In a vacuum gate valve, a lever pushes the gate pack through a needle roller, and this part carries the roller under the lever's end. Heights count down from the lever's underside. The lever is 7 mm thick and 24 mm wide there, and nothing may stand above its top. Its end is slit, and an M4 cross screw clamps it on this part's thread. The roller is 16 mm wide and 22 mm outside, and its needles run directly on a 14 mm journal. It works in a slot of a plate that lies 7.1 to 15.7 mm down. The side load is up to 1.2 kN in locking and 3.6 kN if the pack jams. For service the part must come out downward, worked from the side, with a wall 33 mm below the lever. It runs greased in high vacuum at 150 °C. Output is 600 a year.

The needles decide the material: they run on this part itself, so it is 440C stainless, turned, induction hardened to 58 HRC on the journal and ground to 13.97 mm.

- **Journal:** 16.4 mm long, which leaves the 16 mm roller 0.4 mm of end play.
- **Head:** a 5 mm hexagon, 17 mm across flats. It keeps the roller on and takes a spanner from the side.
- **Thread:** M10 x 1, ending flush with the lever's top. The lever's cross screw locks it once the shoulder is tight, and must be slackened before the bolt is turned again. The bolt reaches 21.4 mm down; unscrewed by 7 mm it is free of the lever at 28.4 mm, above the wall.
- **Neck:** an 8.4 mm relief lets the shoulder seat squarely. In locking the load acts 11.4 mm below the lever: 1,200 × 11.4 = 13.7 Nm, or 235 MPa if the neck took it all. A jam would give about 710 MPa there, so the shoulder must be well tightened to share the moment, and this case needs a test.

The model, in build123d:

```python
"""Crank bolt. z counts up from the lever's underside, so the journal and head lie at negative z. With the valve open, a spanner reaches its head from the side. Unscrewed, it drops clear of the lever and comes out with the pack."""

from build123d import *

LEVER_T = 7
CRANK_D, CRANK_L, CRANK_HEAD, CRANK_FLATS = 14, 16.4, 5, 17  # raceway of an NK 14/16
CRANK_THREAD = 10
CRANK_RELIEF = (8.4, 0.75, 1.5)


def turned(*points):
    """A profile of (radius, z), revolved about z."""
    with BuildPart(mode=Mode.PRIVATE) as part:
        with BuildSketch(Plane.XZ):
            with BuildLine():
                Polyline(*points, close=True)
            make_face()
        revolve()
    return part.part


def groove(r, root_d, z, width):
    """Profile points of a square groove about z, rising."""
    return [(r, z - width / 2), (root_d / 2, z - width / 2), (root_d / 2, z + width / 2), (r, z + width / 2)]


r, tip, top = (CRANK_D - 0.03) / 2, CRANK_THREAD / 2, LEVER_T
with BuildPart() as bolt:
    add(turned((0, -CRANK_L - CRANK_HEAD), (9.6, -CRANK_L - CRANK_HEAD), (9.6, -CRANK_L), (r, -CRANK_L), (r, 0),
               *groove(tip, *CRANK_RELIEF)[1:], (tip, top - 0.6), (tip - 0.6, top), (0, top)))
    with BuildSketch():
        RegularPolygon(CRANK_FLATS / 2, 6, major_radius=False)
    extrude(amount=2 * CRANK_L, both=True, mode=Mode.INTERSECT)

result = bolt.part
```
